Two equal gears, one on each of two parallel 12 mm shafts, pass a robot's last drive through an idler between them without changing its speed. From the face of the shaft bearing's inner ring, the casing, with a 20 mm hole round the shaft, ends at 2 mm, the shaft ends at 15.5 mm and the cover's inside is at 32 mm; each shaft has a 4 mm key, which lies from 3 to 15 mm and whose top is 7.5 mm from the axis, and an M4 end screw with a 15 mm washer. The idler has module 2, 21 teeth and a face from 4 to 16 mm, on 42 mm centres. Expect 7 N m at most and 3,330 rpm in grease, and plan for 200 gears a year.

Equal speed on 42 mm centres fixes 21 teeth of module 2. The face matches the idler's 12 mm. At 7 N m the tooth force is 7 / 0.021 = 333 N, and bending at the root about 333 / (12 × 2 × 0.33) = 42 MPa. Case-hardened 16MnCr5 is there for wear at 3,330 rpm.

A hub 15 mm across and 4 mm long rests on the bearing's inner ring and holds the teeth 2 mm off the casing. The keyway breaks through this thin hub, which does no harm, because the key works almost wholly under the teeth, where more than 10 mm of steel covers it.

The gear is 16 mm long in all, 0.5 more than the shaft reaches. The washer therefore clamps the gear and not the shaft's end.

It is turned, hobbed, broached, hardened and ground in the bore.

The model, in CadQuery:

```python
"""Wrist spur gear. One is keyed on each of the two shafts; an end screw clamps its hub against the bearing's inner ring.
The teeth begin at z = 0, which is 4 mm from that ring's face, and z runs toward the end screw."""

import math
import cadquery as cq

LEAD = 0.5  # lead-in chamfer of seats and spigots
BACKLASH = 0.06  # off the teeth of each spur gear and spline


class Gear:
    def __init__(self, module, teeth, width):
        self.module = module
        self.teeth = teeth
        self.width = width

    @property
    def pitch_r(self):
        return self.module * self.teeth / 2

    @property
    def tip_r(self):
        return self.pitch_r + self.module


class Key:
    """A parallel key, DIN 6885 A, sunk so deep in a shaft of diameter d."""

    def __init__(self, d, width, height, length, depth):
        self.d = d
        self.width = width
        self.height = height
        self.length = length
        self.depth = depth

    @property
    def floor(self):
        return self.d / 2 - self.depth

    @property
    def top(self):
        return self.floor + self.height


SHAFT_D = 12
HUB_KEY = Key(SHAFT_D, 4, 4, 12, 2.5)
WRIST_SPUR = Gear(2, 21, 12)
SMALL_BACK = 30
SPUR_Y = -62
CROSS_BEARINGS = (SMALL_BACK, 52)  # where each begins, from the wrist's middle plane


def keyway(width, top, z0, z1):
    """DIN 6885 keyway of a hub, toward +x, for a key that reaches to top."""
    return cq.Workplane("XY", origin=(0, 0, z0)).box(top + 0.3, width, z1 - z0, centered=(False, True, False))


def polar(r, angle):
    return r * math.cos(angle), r * math.sin(angle)


def half_tooth(gear, r, pitch_r, backlash):
    """Half the angle that a 20 degree involute tooth takes up at radius r."""
    base = pitch_r * math.cos(math.radians(20))
    roll = [math.acos(min(base / radius, 1)) for radius in (pitch_r, r)]
    return (math.pi * gear.module / 2 - backlash) / (2 * pitch_r) + math.tan(roll[0]) - roll[0] - math.tan(roll[1]) + roll[1]


def spur(gear):
    """A spur gear's rim from z = 0 up, with a tooth on +x."""
    root, base = gear.pitch_r - 1.25 * gear.module, gear.pitch_r * math.cos(math.radians(20))
    start, step = max(root, base), 2 * math.pi / gear.teeth
    radii = [start + (gear.tip_r - start) * f for f in (0, 0.1, 0.3, 0.6, 1)]
    halves = [half_tooth(gear, r, gear.pitch_r, BACKLASH) for r in radii]
    rim = cq.Workplane("XY").moveTo(*polar(root, -halves[0]))
    for k in range(gear.teeth):
        up, down = ([polar(r, k * step + side * h) for r, h in zip(radii, halves)] for side in (-1, 1))
        feet = [polar(root, k * step + a) for a in (halves[0], step / 2, step - halves[0])]
        if base > root:
            rim = rim.lineTo(*up[0])
        rim = (
            rim.spline(up[1:], includeCurrent=True)
            .threePointArc(polar(gear.tip_r, k * step), down[-1])
            .spline(down[-2::-1], includeCurrent=True)
        )
        if base > root:
            rim = rim.lineTo(*feet[0])
        rim = rim.threePointArc(feet[1], feet[2])
    return rim.close().extrude(gear.width)


hub = -SPUR_Y - CROSS_BEARINGS[1] - 6
result = (
    spur(WRIST_SPUR)
    .union(cq.Workplane("XY").circle(15 / 2).extrude(-hub))
    .cut(cq.Workplane("XY", origin=(0, 0, -hub)).circle(SHAFT_D / 2).extrude(WRIST_SPUR.width + hub))
    .faces("<Z")
    .edges(cq.selectors.RadiusNthSelector(0))
    .chamfer(LEAD)
    .cut(keyway(HUB_KEY.width, HUB_KEY.top, -hub, WRIST_SPUR.width))
)
```
